A walking robot's six hip servos are clamped between two plates. The upper one, wanted here, also carries the electronics and two pump decks. One is needed a year. Datum: body centre, x forward, mm.
- Servo axes (±120, ±60), facing out at 45°, and (0, ±100), straight out. Inward from each: M2 fixings at (14.5, ±13.5), (30.5, ±13.5), (36, ±8); a raised face 20 wide, 3 high, ending at 32.5. A 22 mm horn turns on the axis.
- M3 fixings: spacers (±79, ±36); deck posts (±39.5, ±32) and (±88.5, ±32); controller (±26.5, ±26.5); hub (-44, ±22) and (-84, ±22).
- Snap-in switch at (91, 0): cut-out 19 along x, 34 across.
- Two 4 mm supply leads rise at (-98, 0).
- Leg leads, ribbons of three 1.4 mm wires, pass down near (±64, ±31), up to two at each place.
- Load: 106 N inward at any one hip.

Everything asked for is a hole pattern in one plane, so a laser-cut sheet does it without tooling. I take 3 mm acrylic: it insulates under the boards, and it lies level with the servos' raised faces.

Each servo gets an open fork with a 20.8 mm notch. Its fingers start 10.5 mm inward of the axis, which keeps their inner corners almost 4 mm off the turning horn. The legs push this plate inward, so it can afford more openings than a plate in tension. The inside corners are still rounded, R20 beside the middle forks and R5 at the corner ones.

M3 holes are 3.4 mm and M2 holes 2.4 mm, to take up small errors between the parts. Four 26 x 7 mm slots pass the leg leads, and a 13 x 19 mm window the supply leads. Only 3.5 mm of plate is left behind that window, so it is no place to lift by. Under each deck there are also 18 M2 holes at 8 mm pitch.

CAD program (CadQuery, mm):

```python
"""Top plate."""

import cadquery as cq

CORNER_X, CORNER_Y, MIDDLE_Y = 120, 60, 100
LEGS = {
    "rear right": (-CORNER_X, -CORNER_Y, -135, 14, 1),
    "middle right": (0, -MIDDLE_Y, -90, 0, 1),
    "front right": (CORNER_X, -CORNER_Y, -45, -14, 1),
    "rear left": (-CORNER_X, CORNER_Y, 135, -24, -1),
    "middle left": (0, MIDDLE_Y, 90, 0, -1),
    "front left": (CORNER_X, CORNER_Y, 45, 24, -1),
}
M2_HOLE = 2.4
M3_FREE = 3.4
SERVO_FOOT = 38.5
CROWN_W = 20
CROWN_END = 32.5
ROW, ROW_X, FOOT_X, FOOT_Y = 13.5, (6.5, 14.5, 22.5, 30.5), 36, 8
FOOT_HOLES = [(FOOT_X, s * FOOT_Y) for s in (1, -1)]
BODY_HOLES = [(x, s * ROW) for x in ROW_X[1::2] for s in (1, -1)] + FOOT_HOLES
SHEET = 3
FINGER_W = 17
NOTCH_PLAY = 0.4
BODY_L, BODY_W, FINGER_START, FLARE = 216, 84, 10.5, (32, 62)
FLARE_R, ROOT_R = 20, 5                             # the plates' inside corners: beside the middle forks, and at the corner forks
SPACER_X = 79
SPACER_Y = 36
DECK_SLOT, DECK_SLOT_Y, GRID = (26, 7), 31, 8
SWITCH_X = 91
SWITCH_CUT = (19, 34)
POWER_WINDOW, POWER_WINDOW_X = (13, 19), -98        # for the leads to the hub
DECK_X = 64
POST_X = 24.5
POST_Y = 32
CONTROLLER_HOLE = 26.5
HUB_HOLE = (20, 22)
QUARTERS = [(1, 1), (-1, 1), (-1, -1), (1, -1)]
SPACERS = [(a * SPACER_X, b * SPACER_Y) for a, b in QUARTERS]
DECK_HOLES = [(a * POST_X, b * POST_Y) for a, b in QUARTERS]
CONTROLLER_HOLES = [(a * CONTROLLER_HOLE, b * CONTROLLER_HOLE) for a, b in QUARTERS]
HUB_HOLES = [(a * HUB_HOLE[0], b * HUB_HOLE[1]) for a, b in QUARTERS]


def rounded_block(length, width, radius):
    """A block as thick as the sheet, with rounded corners."""
    return (
        cq.Workplane("XY")
        .box(length, width, SHEET, centered=(True, True, False))
        .edges("|Z")
        .fillet(radius)
    )


def crown_notch():
    """Room for the servo's raised face in a plate that lies on its flange."""
    return rounded_block(2 * (CROWN_END + NOTCH_PLAY), CROWN_W + 2 * NOTCH_PLAY, 1)


SWING_SERVOS = [cq.Location((x, y, 0), (0, 0, 1), heading + 180) for x, y, heading, *_ in LEGS.values()]


def body_plate():
    """What both body plates share: a fork for each swing servo, and the spacers' holes."""
    flare = [(a * x, b * y) for a, b in QUARTERS for x, y in ((FLARE[0], BODY_W / 2), (FINGER_W, FLARE[1]))[::a * b]]
    body = (
        cq.Workplane("XY")
        .box(BODY_L, BODY_W, SHEET, centered=(True, True, False))
        .union(cq.Workplane("XY").polyline(flare).close().extrude(SHEET))
    )
    finger = rounded_block(SERVO_FOOT, 2 * FINGER_W, 2.5).translate((FINGER_START + SERVO_FOOT / 2, 0, 0))
    for servo in SWING_SERVOS:
        body = body.union(cq.Workplane(obj=finger.val().moved(servo)))

    body = (
        body.edges("|Z")
        .filter(lambda e: abs(e.Center().x) <= FLARE[0] + 0.01 and abs(e.Center().y) <= FLARE[1] + 0.01)
        .fillet(FLARE_R)
    )
    body = (
        body.edges("|Z")
        .filter(
            lambda e: FLARE[0] + FLARE_R < abs(e.Center().x) <= BODY_L / 2 + 0.01
            and abs(e.Center().y) <= BODY_W / 2 + 0.01
        )
        .fillet(ROOT_R)
    )

    notch = crown_notch()
    holes = cq.Workplane("XY").pushPoints(BODY_HOLES).circle(M2_HOLE / 2).extrude(SHEET)
    for servo in SWING_SERVOS:
        for tool in (notch, holes):
            body = body.cut(cq.Workplane(obj=tool.val().moved(servo)))
    return body.cut(cq.Workplane("XY").pushPoints(SPACERS).circle(M3_FREE / 2).extrude(SHEET))


plate = body_plate()
for x in (DECK_X, -DECK_X):
    plate = (
        plate.copyWorkplane(cq.Workplane("XY", origin=(x, 0, 0)))
        .pushPoints(DECK_HOLES)
        .circle(M3_FREE / 2)
        .cutThruAll()
        .pushPoints([(0, DECK_SLOT_Y), (0, -DECK_SLOT_Y)])
        .slot2D(*DECK_SLOT)
        .cutThruAll()
        .rarray(GRID, GRID, 3, 6)
        .circle(M2_HOLE / 2)
        .cutThruAll()
    )
plate = (
    plate.copyWorkplane(cq.Workplane("XY"))
    .pushPoints(CONTROLLER_HOLES + [(x - DECK_X, y) for x, y in HUB_HOLES])
    .circle(M3_FREE / 2)
    .cutThruAll()
    .cut(rounded_block(*SWITCH_CUT, SHEET / 2).translate((SWITCH_X, 0, 0)))
    .cut(rounded_block(*POWER_WINDOW, 3).translate((POWER_WINDOW_X, 0, 0)))
)

result = plate
```
